One of two jaws on an underwater gripper; this one carries a pair of prongs. Origin midway between the pivots, jaws reaching toward -x, z = 0 at mid-thickness.

- Pivot at (0, 20), in a 14.3 mm gap. Two pressed-in bushes, 6 outside, with 10 × 0.5 flanges.
- A drive pin moves along y = 0 from x = -6.3 (shut) to -20.8 (open) and must turn the jaw 44 to 45 degrees. It carries a turning block for this jaw, 7.88 square with corners rounded to 2 mm radius and 6.4 thick, and pulls it with up to 690 N.
- A 3 mm pin travels 9.7 mm ahead of the drive pin.
- The opposite jaw pivots at (0, -20) with equal flanges. Its drive arm needs the lower half of the thickness.
- Prongs lie on both faces, held at (-73, 26) and (-59.5, 17.3) by 4 mm posts.
- The opposite tip, 13 thick, closes between the prongs from x = -81 outward.
- Seawater, sand; 1,000 a year.

The pin runs on the centreline, so this jaw needs an arm that crosses it. Both arms lap, so this one is 6.35 mm thick, in the upper half. Its slot is 8 wide and leans 32 degrees, which turns 14.5 mm of pin travel into 44.6 degrees. The slot's length leaves nearly 0.6 mm beyond the block at each end of its path.

The wall ahead of the slot swells where the 3 mm pin leaves room. A 0.6 mm step in the arm's toe lets it pass the other jaw's bush flange.

Thickness is 13: with two flanges it fills 14 of the 14.3 gap. Beyond the toothed edge the end is cut back, so that the opposite tip can enter between the prongs. Round gaps at 2.7 pitch form the teeth, and a window saves mass.

6061-T6 plate, milled in two set-ups, needs no die at this volume. Hard anodising resists sand and salt.

The part in CadQuery (millimetres):

```python
"""Fork jaw."""

from math import cos, radians, sin
import cadquery as cq

EDGE = 0.3
PIVOT_Y, JAW_T, JAW_ROUND, JAW_BOSS_R = 20, 13, 1, 6
CROWN, HEEL, JAW_FRONT = (-45, 36.1), (-100, 11.3), (-104, -20)
FORK_TEETH = [(-18, 3.7), (-64, 11.8)]
TOOTH_PITCH, GULLET_D = 2.7, 1.7
WINDOW_R, REBATE_W, REBATE_H, ROOT_R = 2.2, 0.6, 2.5, 3.2
DRIVE_X = -6.3
SHOE_W = 8
SHOE_R = 2
SLOT_ANGLE = 32
SLOT_L = 10.43
SLOT_OVERRUN = 0.5
LEVER_L, LEVER_FRONT, LEVER_BACK, LEVER_R, NAPE = 16.6, 5.4, 4.9, 5, (2.5, 6)
LEVER_BELLY, TOE_R = 2.3, 7  # the wall that opens the jaw swells along the tie pin's path
SLOT_WAY = cq.Vector(sin(radians(SLOT_ANGLE)), -cos(radians(SLOT_ANGLE)))
LAP_Z = 0.15
BUSH_D = 6
BUSH_FLANGE_D = 10
TOE_STEP_Y, TOE_STEP_H = BUSH_FLANGE_D / 2 + 0.3 - PIVOT_Y, 0.6  # the lever's toe passes under the flange of the other jaw's bush
POSTS = [(-73, 26), (-59.5, 17.3)]
POST_D = 4


def corners(body, *points):
    """The body's upright edges at the points."""
    return body.newObject(
        [body.edges(cq.selectors.NearestToPointSelector(cq.Vector(p).toTuple())).val() for p in points]
    )


def jaw_back():
    """The back of both jaws: round the pivot, over the crown and down the front."""
    rise = CROWN[1] - PIVOT_Y
    radius = (CROWN[0] ** 2 + rise ** 2 - JAW_BOSS_R ** 2) / (2 * (rise - JAW_BOSS_R))
    shoulder = cq.Vector(0, PIVOT_Y) + cq.Vector(-CROWN[0], radius - rise).normalized() * JAW_BOSS_R
    body = (
        cq.Workplane("XY", origin=(0, 0, -JAW_T / 2))
        .moveTo(JAW_BOSS_R, JAW_FRONT[1])
        .lineTo(JAW_BOSS_R, PIVOT_Y)
        .tangentArcPoint((shoulder.x, shoulder.y), relative=False)
        .tangentArcPoint(CROWN, relative=False)
        .tangentArcPoint(HEEL, relative=False)
        .lineTo(*JAW_FRONT)
        .close()
        .extrude(JAW_T)
    )
    return corners(body, HEEL).fillet(3)


def jaw_mouth():
    """All that lies behind a jaw's gripping edge and the lever that crosses the centre line."""
    back, start = cq.Vector(-SLOT_WAY.y, SLOT_WAY.x), cq.Vector(DRIVE_X, 0)
    toe, heel = (start + SLOT_WAY * LEVER_L + back * s for s in (-LEVER_FRONT, LEVER_BACK))
    armpit = toe + SLOT_WAY * ((FORK_TEETH[0][1] - toe.y) / SLOT_WAY.y)
    belly = (armpit + toe) * 0.5 - back * LEVER_BELLY
    body = (
        cq.Workplane("XY", origin=(0, 0, -JAW_T))
        .moveTo(*FORK_TEETH[0])
        .lineTo(armpit.x, armpit.y)
        .threePointArc((belly.x, belly.y), (toe.x, toe.y))
        .lineTo(heel.x, heel.y)
        .lineTo(*NAPE)  # the lever's straight back
        .lineTo(10, 21)
        .lineTo(10, 45)
        .lineTo(-110, 45)
        .lineTo(-80, 32)
        .lineTo(-78.5, 23)  # its end lies between the prongs
        .lineTo(*FORK_TEETH[1])
        .close()
        .extrude(2 * JAW_T)
    )
    body = corners(body, toe).fillet(TOE_R)
    body = corners(body, heel).fillet(LEVER_R)
    body = corners(body, armpit, NAPE).fillet(ROOT_R)
    return corners(body, FORK_TEETH[-1]).fillet(14)


def jaw_lap():
    """Where half the thickness is left free for the other jaw's lever."""
    return (
        cq.Workplane("XY", origin=(0, 0, LAP_Z))
        .moveTo(-13.2, 5.2)
        .threePointArc((-10.2, 11), (-2, 15.7))
        .lineTo(12, 16.8)
        .lineTo(12, -20)
        .lineTo(-24, -20)
        .lineTo(-24, -6)
        .close()
        .extrude(-JAW_T)
    )


def jaw_slot():
    start, end = -SLOT_OVERRUN, SLOT_L + SLOT_OVERRUN
    return (
        cq.Workplane("XY")
        .box(end - start + SHOE_W, SHOE_W, 2 * JAW_T)
        .edges("|Z")
        .fillet(SHOE_R)
        .rotate((0, 0, 0), (0, 0, 1), SLOT_ANGLE - 90)
        .translate(cq.Vector(DRIVE_X, 0) + SLOT_WAY * ((start + end) / 2))
    )


def window_outline(z):
    """The window as it opens in both faces, with sharp corners."""
    return (
        cq.Workplane("XY", origin=(0, 0, z))
        .moveTo(-10, 24.8)
        .threePointArc((-30, 29.9), (-50, 31))
        .lineTo(-52, 14.4)
        .lineTo(-17.5, 7.9)
        .lineTo(-10, 15.8)
        .close()
    )


def jaw_rebate(z):
    """The wide part of the window; a step makes it narrower in the middle."""
    return window_outline(z - REBATE_H).extrude(2 * REBATE_H).edges("|Z").fillet(WINDOW_R)


def jaw_window():
    return (
        window_outline(-JAW_T)
        .offset2D(-REBATE_W)
        .extrude(2 * JAW_T)
        .edges("|Z")
        .fillet(WINDOW_R - REBATE_W)
    )


def gullets(points, first, count):
    """Centres of the round gaps between the teeth, along a straight edge."""
    edge = cq.Edge.makeLine(*(cq.Vector(*p) for p in points))
    return [edge.positionAt((first + k * TOOTH_PITCH) / edge.Length()).toTuple()[:2] for k in range(count)]


FORK_GULLETS = gullets(FORK_TEETH, 2.2, 14)

toe_step = cq.Workplane("XY", origin=(0, TOE_STEP_Y - BUSH_FLANGE_D, JAW_T / 2)).box(
    BUSH_FLANGE_D, BUSH_FLANGE_D, 2 * TOE_STEP_H, centered=(True, False, True)
)

part = (
    jaw_back()
    .faces("|Z")
    .edges()
    .fillet(JAW_ROUND)
    .cut(jaw_window())
    .cut(jaw_rebate(JAW_T / 2))
    .cut(jaw_rebate(-JAW_T / 2))
    .intersect(jaw_mouth())
    .cut(jaw_lap())
    .cut(jaw_slot())
    .cut(toe_step)
)

part = (
    part.copyWorkplane(cq.Workplane("XY", origin=(0, 0, JAW_T / 2)))
    .pushPoints(FORK_GULLETS)
    .hole(GULLET_D)
    .pushPoints(POSTS)
    .hole(POST_D)
    .pushPoints([(0, PIVOT_Y)])
    .hole(BUSH_D)
)

# The chamfers in both mouths of the pivot hole.
result = (
    part.edges(
        cq.selectors.BoxSelector(
            (-BUSH_D / 2 - 1, PIVOT_Y - BUSH_D / 2 - 1, -JAW_T),
            (BUSH_D / 2 + 1, PIVOT_Y + BUSH_D / 2 + 1, JAW_T),
            boundingbox=True,
        )
    )
    .edges("%CIRCLE")
    .chamfer(EDGE)
)
```
